The front axle of our glazing robot slides sideways under the chassis, 75 mm each way, on two parallel bars. Please design the bar; we need 400 a year.

Measure from the chassis centre line. The chassis rides on each bar through two plain bushes of 50 mm bore, which cover 83 to 123 mm on either side, with wipers out to 130. An axle plate sits at each end of the bars, its inner face at 225 mm. It is 20 mm thick with a 40 mm bore, and must be held square and come off for service. The wheels stand at 345 mm.

With the heaviest pane the axle carries 20 kN, shared by both bars. The bars are exposed to rain and site dust.

The bar is both slide and axle beam, so it has to be hard outside and stiff throughout. I take solid C45, turned at the ends, ground and hard chromed against rust and grit. It is ground to 49.9 mm to leave room for the chrome in a 50 mm bush.

At full side shift the far wheel carries 7.8 kN, 317 mm from the middle of the nearest bush. That is 2.5 kN m over two bars, or about 100 MPa in each. The near wheel then carries 12.2 kN, 120 mm outside the plate's inner face. That puts about 125 MPa into each bar's 40 mm end, round its thread, which C45 bears.

With its chamfers the full diameter is 450 mm long, so its shoulders meet the plates' inner faces. At full shift 20 mm still remains between wiper and plate. Spigots just under 40 mm enter the plates and end 0.5 mm short of their outer faces. A screw and washer in the M20 thread, 40 mm deep, therefore clamp the plate against the shoulder and not against the spigot's end.

With chamfers on the spigots' ends alone, the sharp edges of the 49.9 mm shoulders would cut the wipers' lips and score the bushes as the bar is pushed in. Each shoulder therefore has a smooth lead-in chamfer too, 3 mm long and 1 mm deep, which still leaves a face almost 4 mm wide against the plate.

The part in CadQuery (millimetres):

```python
"""Guide bar."""

import cadquery as cq

PITCH = {3: 0.5, 4: 0.7, 5: 0.8, 6: 1, 8: 1.25, 10: 1.5, 12: 1.75, 16: 2, 20: 2.5}
BAR_D = 50
BAR_SPIGOT = 40
LEAD_L, LEAD_DEEP = 3, 1  # chamfers on the shoulders, which pass the wipers' lips
END_Y = 225
END_T = 20


def tapped(z, m, depth):
    """A blind thread, drilled three pitches deeper."""
    core, deep = m - PITCH[m], depth + 3 * PITCH[m]
    return (
        cq.Workplane("XZ")
        .polyline(
            [
                (0, z),
                (m / 2, z),
                (m / 2, z - depth),
                (core / 2, z - depth),
                (core / 2, z - deep),
                (0, z - deep - 0.3 * core),
            ]
        )
        .close()
        .revolve(360, (0, 0), (0, 1))
    )


half = END_Y + END_T - 0.5
r = (BAR_D - 0.1) / 2  # before its chrome
spigot_r = (BAR_SPIGOT - 0.16) / 2
size = 1.0

upper = [
    (r, END_Y - LEAD_L),
    (r - LEAD_DEEP, END_Y),
    (spigot_r, END_Y),
    (spigot_r, half - size),
    (spigot_r - size, half),
    (0, half),
]
lower = [(x, -z) for x, z in reversed(upper)]

bar = cq.Workplane("XZ").polyline(lower + upper).close().revolve(360, (0, 0), (0, 1))

thread = tapped(half, 20, 40)
result = bar.cut(thread).cut(thread.mirror("XY"))
```
